- One of two discs that grip a worm wheel in a flipper's torque limiter, which slips at 75 N m. 40 a year.
- Shaft: 29.95 mm diameter, aluminium, with two opposite keyways 6 mm wide whose floors lie 12.6 mm from the axis. The disc must turn with the shaft but slide along it.
- Friction lining on one side: 30.5 to 51 mm diameter, run dry. Round it lies an O-ring of 55 mm outside diameter, which keeps grease out and must be covered.
- On the other side a land of 44 mm outside diameter presses with 5.15 kN.
- Each disc carries half the torque.
- Slips are rare but hot, and the lining must wear evenly.

Each disc passes 37.5 N m to the shaft. Two tongues cut in one piece with it reach into the keyways, 5.8 mm wide and 0.15 mm off the floors; at 13.7 mm radius each carries about 1.4 kN. Loose keys would be two more parts and could tie the disc to one place along the shaft.

The outline is flat, so it is laser-cut. Wear steel of 450 HB keeps the tongues' edges sharp and the rubbing face free of grooves without heat treatment afterwards. Both faces are then ground flat, because a laser-cut plate as it comes would touch the lining in patches and slip at an uncertain torque. Phosphating is ordered without the usual oil, which would spoil the grip of the dry lining. Without oil it only slows rust, so the disc is stored dry, and if water has got into the limiter, it is opened and the rubbing face dried and checked for rust.

The outside is 56 mm, enough to cover the O-ring. At 2.8 mm thick, the disc spreads the force from the 44 mm land out to the lining's edge.

The model, in build123d:

```python
"""Pressure disc. Ground flat. Its two tongues bear on 1.9 mm of the keyways' flanks: with 140 MPa at the 42 N m of a robot that stands on two flipper tips, and 255 when the limiter slips. The shaft's 7075-T6 yields near 500."""

from build123d import *

B6906 = (30, 47, 9)
KEYWAY_W = 6
KEYWAY_DEPTH = 3
CLUTCH_D = 56
PRESSURE_T = 2.8


def circles(points, d):
    with Locations(*points):
        Circle(d / 2, mode=Mode.SUBTRACT)


KEYWAY_FLOOR = B6906[0] / 2 - KEYWAY_DEPTH + 0.6

with BuildPart() as disc:
    with BuildSketch():
        Circle(CLUTCH_D / 2)
        circles([(0, 0)], B6906[0] + 0.2)
        with PolarLocations(KEYWAY_FLOOR + 0.15, 2):
            Rectangle(KEYWAY_DEPTH + 1, KEYWAY_W - 0.2, align=(Align.MIN, Align.CENTER))
    extrude(amount=PRESSURE_T)

result = disc.part
```
